- Stands behind a robot joint's motor, holds the output encoder's bearing and reader on one centre, and carries the drive board and its heat.
- Datum: the motor's rear face; z runs to the rear.
- Motor: 90 mm shoulder at −5 and 85.9 mm pilot from there to 0, with a 2.5 mm radial pin at −2.5, 180°. Three M3 threads on a 60 mm circle from 90°, with 6 mm sleeves 25 mm long.
- Brake inside: 80 mm across, 16 mm long.
- Reader: 1.6 mm board, its rear at 25 mm, arms 86 mm across, three M2 screws at radius 40 from 0°.
- Bearing: 37 mm outside, 25.5 to 29.5 mm; it must float axially.
- Drive board: three M3 spacers on the 60 mm circle from 60°, feet at 30 mm. A 12 × 36 mm thermal pad lies at radius 28.5, 240°.
- Leads leave at 30°, 240° and 345°, and rise outside a 93 mm circle.
- 800 a year.

The cup is a heat path as well as a bracket, so it is 6061-T6, turned in one piece, then slotted and drilled. Bearing seat and reader bore share one axis, which keeps the encoder's track concentric with its heads.

The wall is 2 mm, 86 to 90 mm across, and clears both the brake and the rising leads. The floor is 5 mm thick: it takes the 4 mm bearing with 0.5 mm to spare at each end. That seat is a plain bore with 0.03 mm of play, so the bearing can find its own place along the axis.

The three fixing screws clamp the floor onto the sleeves. They don't pull on an unsupported span, so the floor stays flat under the reader, provided that the sleeves alone stop it. So the wall ends at −4.5, 0.5 mm short of the motor's shoulder: if its rim met the shoulder as well, the screws would bend the floor of a cup slightly too deep down to the sleeves. At ISO 2768-m the wall's depth and the sleeves may each be 0.2 mm out and the shoulder 0.1 mm, which makes 0.5 mm in all. The board's heat passes to the motor through the sleeves and across the 0.05 mm of air round the pilot, which alone takes about 2 K a watt. The screws' heads are sunk 3 mm, flush with the floor's rear face. Three 8 mm slots let the leads out and end just short of the reader, and a narrow fourth one fits over the pin and sets the angle.

The part in CadQuery (millimetres):

```python
"""Large encoder cup. z starts at the joint's output face, so the brief's datum, the motor's rear face, lies at z = 91."""

import math
import cadquery as cq

SLIDE = 0.03  # play of the turned seats in which a bearing's outer ring floats
LEAD = 0.5  # lead-in chamfer
BEARING_WIDTH = 7
MOTOR_FLOOR = 9
CUP_WALL, CUP_FLOOR, CUP_PILOT, CUP_SLOT, CUP_SCREW_SEAT = 2, 5, 5, 8, 3
CUP_PIN = (2.5, 6)
CUP_PIN_ANGLE = 180
CUP_RIM_GAP = 0.5  # the wall ends so far short of the motor's shoulder, so the sleeves alone stop the cup
MOTOR_RING_HUB = 4
TRACK_THICK = 1.8
READ_GAP = 0.6
READER_ANGLES = (0, 120, 240)
READER_SCREW = (2, 6)
BOARD = 1.6
SPACER_ANGLES = (60, 180, 300)
CUP_ANGLES = (90, 210, 330)
MOTOR_LEAD_ANGLE, ENCODER_LEAD_ANGLE, BRAKE_LEAD_ANGLE = 240, 30, 345
CLEARANCE = {2: 2.4, 2.5: 2.9, 3: 3.4, 4: 4.5, 5: 5.5, 8: 9}

# hat-type strain wave gear with crossed roller bearing
z_bearing, bearing_width, hat_thick = 10.5, 20, 3
# motor, shaft and tube
stator_d, motor_length, carrier_wall = 85, 38, 2.5
# brake, encoder cup, boards and leads
brake_length = 16
encoder_bearing = (30, 37)
spacer_r = 30

carrier_r = stator_d / 2 + carrier_wall
cup_bore_r = carrier_r - CUP_WALL
reader_screw_r = cup_bore_r - 3

z_hat = z_bearing + bearing_width
z_plate = z_hat + hat_thick
z_front_bearing = z_plate + 1
z_motor = z_front_bearing + BEARING_WIDTH + 1
z_rear_bearing = z_motor + motor_length + 1.5
z_brake = z_rear_bearing + MOTOR_FLOOR
z_brake_top = z_brake + brake_length
z_motor_ring = z_brake_top + 0.4
z_shaft_end = z_motor_ring + MOTOR_RING_HUB
z_hub = z_shaft_end + 0.6
z_track = z_hub + TRACK_THICK
z_reader = z_track + READ_GAP
z_cup = z_brake - CUP_PILOT
z_cup_floor = z_reader + BOARD
z_cup_top = z_cup_floor + CUP_FLOOR


def chamfered(points):
    """Outline points (r, z); a third number breaks that corner by so much."""
    out = []
    for k, p in enumerate(points):
        if len(p) == 2:
            out.append(p)
            continue
        for q in (points[k - 1], points[(k + 1) % len(points)]):
            share = p[2] / math.dist(p[:2], q[:2])
            out.append((p[0] + (q[0] - p[0]) * share, p[1] + (q[1] - p[1]) * share))
    return out


def encoder_cup_outline():
    """The bearing's inner ring is placed by the part that it sits on, so the outer ring floats both ways in a plain bore."""
    seat, rim = (encoder_bearing[1] + SLIDE) / 2, z_cup + CUP_RIM_GAP
    return [(cup_bore_r, rim, LEAD), (carrier_r, rim, 0.3), (carrier_r, z_cup_top, 0.8), (seat, z_cup_top, 0.3),
            (seat, z_cup_floor, 0.3), (cup_bore_r, z_cup_floor)]


def encoder_cup_slots():
    """Angle, width and depth, from the motor's shoulder, of the ways for the leads, which end under the reader, and of the slot for the clocking pin."""
    return [*((angle, CUP_SLOT, z_reader - 0.2 - z_cup) for angle in (ENCODER_LEAD_ANGLE, MOTOR_LEAD_ANGLE, BRAKE_LEAD_ANGLE)),
            (CUP_PIN_ANGLE, CUP_PIN[0] + SLIDE, (CUP_PILOT + CUP_PIN[0]) / 2 + 0.25)]


cup = cq.Workplane("XZ").polyline(chamfered(encoder_cup_outline())).close().revolve(360, (0, 0), (0, 1))

for angle, width, depth in encoder_cup_slots():
    slot = (
        cq.Workplane("XY", origin=(0, 0, z_cup))
        .transformed(rotate=(0, 0, angle))
        .center(cup_bore_r, 0)
        .rect(3 * CUP_WALL, width)
        .extrude(depth)
    )
    cup = cup.cut(slot)

result = (
    cup.faces(">Z").workplane(origin=(0, 0, z_cup_top))
    .polarArray(spacer_r, CUP_ANGLES[0], 360, len(CUP_ANGLES))
    .cboreHole(CLEARANCE[3], 6, CUP_SCREW_SEAT)
    .polarArray(spacer_r, SPACER_ANGLES[0], 360, len(SPACER_ANGLES))
    .hole(3)
    .polarArray(reader_screw_r, READER_ANGLES[0], 360, len(READER_ANGLES))
    .hole(READER_SCREW[0])
)
```
